Diners take their plates from this tray on a serving robot; it carries 10 kg, takes a 300 mm plate, and comes off without tools for washing. With z from the top of its loose 1.5 mm mat and y rearward from the axle, it rests on two arms 3 mm thick at x = ±98.5, whose upper edges are at z = -4 and have notches at y = 150, 3 mm wide and 2.5 deep. A curved wall, through which the arms come, stands in front of it, at y = -115 in the middle and about -67 at x = ±150, and a cover closes it from below, its edge at z = -7.25, held by 3.5 mm thread-forming screws at x = ±76, y = -30 and 100, z = -26. Hot plates and spilt drinks are normal, and 6,000 are needed a year.

The plate and the wall in front fix the outline: 352 x 338 mm with curved sides, its front arc 1.5 mm from the wall at the middle. A rim 2.5 mm above the mat holds back plates and small spills.

PC-ABS bears warm plates better than ABS, and moulding gives floor, ribs and bosses together. The floor is 2.5 mm thick on ribs 12 mm deep. Spread over three cross ribs between the arms, 98 N gives 98 x 197 / 8 / 3 = 0.8 N m a rib, or about 9 MPa with the floor above it acting as a flange.

Two lengthwise ribs run just inside the arms, with about half a millimetre of play, and guide the tray as it slides on. Small catches, 2 mm thick and 2.2 high, drop into the notches. Lifting the tray by a little more than that frees it, so there is no latch to clean. Four bosses reach down to z = -26 for the cover's screws.

The model, in CadQuery:

```python
"""Tray. With its cover it slides on two arms, between ribs, and drops into their notches; lifted by the height of its catches, it pulls off."""

import math
import cadquery as cq

SIDES = (-1, 1)
THIN_WALL = 2.5
DRAFT = math.tan(math.radians(1))
LINER_Y = -115
HEAVY = 3
UPRIGHT_X = (100, 130)
TRAY_ARM_Z, TRAY_RIM, MAT_T = -26, 2.5, 1.5  # from the top of the mat
TRAY_ARM_X = UPRIGHT_X[0] - HEAVY / 2
TRAY_FLOOR = -MAT_T - THIN_WALL
TRAY_CATCH_Y = 150
TRAY_CATCH = 2.2


def pairs(*spots):
    """Each spot and its mirror image across the middle."""
    return [(side * x, *rest) for x, *rest in spots for side in SIDES]


TRAY_BOSSES = pairs((76, -30), (76, 100))


def pilot(at, length, screw=3.5):
    """The hole for a thread-forming screw: about 0.8 d where it grips, with half the usual draft."""
    return cq.Solid.makeCone(0.425 * screw, 0.425 * screw - 0.55 * DRAFT * length, length, cq.Vector(*at))


def boss(at, length=60, screw=3.5):
    cone = cq.Solid.makeCone(0.95 * screw, 0.95 * screw + 0.55 * DRAFT * length, length, cq.Vector(*at))
    return cone.cut(pilot(at, length, screw))


TRAY_SIZE, TRAY_SEAM = (352, 338), -7


def tray_outline(inset):
    """Four arcs with round corners; the front one follows the liner, the curved wall in front of the tray."""
    front, rear = LINER_Y + 1.5, LINER_Y + 1.5 + TRAY_SIZE[1]
    outline = cq.Sketch().push([(0, front + 250)]).circle(250 - inset)
    for x, y, radius in ((TRAY_SIZE[0] / 2 - 420, 5, 420), (420 - TRAY_SIZE[0] / 2, 5, 420), (0, rear - 260, 260)):
        outline = outline.push([(x, y)]).circle(radius - inset, mode="i")
    return (
        outline.reset()
        .clean()
        .vertices(">Y")
        .fillet(120 - inset)
        .reset()
        .vertices("<Y")
        .fillet(24 - inset)
        .reset()
    )


def dish(rows):
    outlines = [tray_outline(inset).moved(cq.Location((0, 0, z))) for z, inset in rows]
    return cq.Workplane("XY").placeSketch(*outlines).loft(ruled=True)


guide = TRAY_ARM_X - HEAVY / 2 - 1.2
tray = (
    dish(((-12, -0.2), (TRAY_RIM, 0.3)))
    .cut(dish(((-MAT_T, 3.2), (TRAY_RIM + 2, 2.4))))
    .cut(dish(((-13, THIN_WALL - 0.2), (TRAY_FLOOR, THIN_WALL + 0.2))))
    .intersect(cq.Workplane("XY", origin=(0, 0, TRAY_SEAM)).box(500, 500, 50, centered=(True, True, False)))
)

# Where the arms enter the tray
for x, y in pairs((TRAY_ARM_X, -92)):
    tray = tray.cut(cq.Workplane("XY", origin=(x, y, TRAY_FLOOR)).rect(HEAVY + 2, 30).extrude(-4, taper=-3))

for x, y in TRAY_BOSSES:
    tray = tray.union(cq.Workplane(obj=boss((x, y, TRAY_ARM_Z), TRAY_FLOOR - TRAY_ARM_Z)))

ribs = [((0, y), (2 * guide, 1.5), 12) for y in (-60, 0, 60, 130, 165)]
ribs += [((x, (start + end) / 2), (1.5, end - start), 12)
         for x, start, end in ((0, -85, 205), *pairs((40, -85, 202), (guide, -78, 182), (114, -45, 170), (140, -30, 135)))]
ribs += [(at, (114 - guide, 2), TRAY_CATCH) for at in pairs(((114 + guide) / 2, TRAY_CATCH_Y))]
for at, size, height in ribs:
    tray = tray.union(cq.Workplane("XY", origin=(*at, TRAY_FLOOR)).rect(*size).extrude(-height, taper=0.6))

result = tray
```
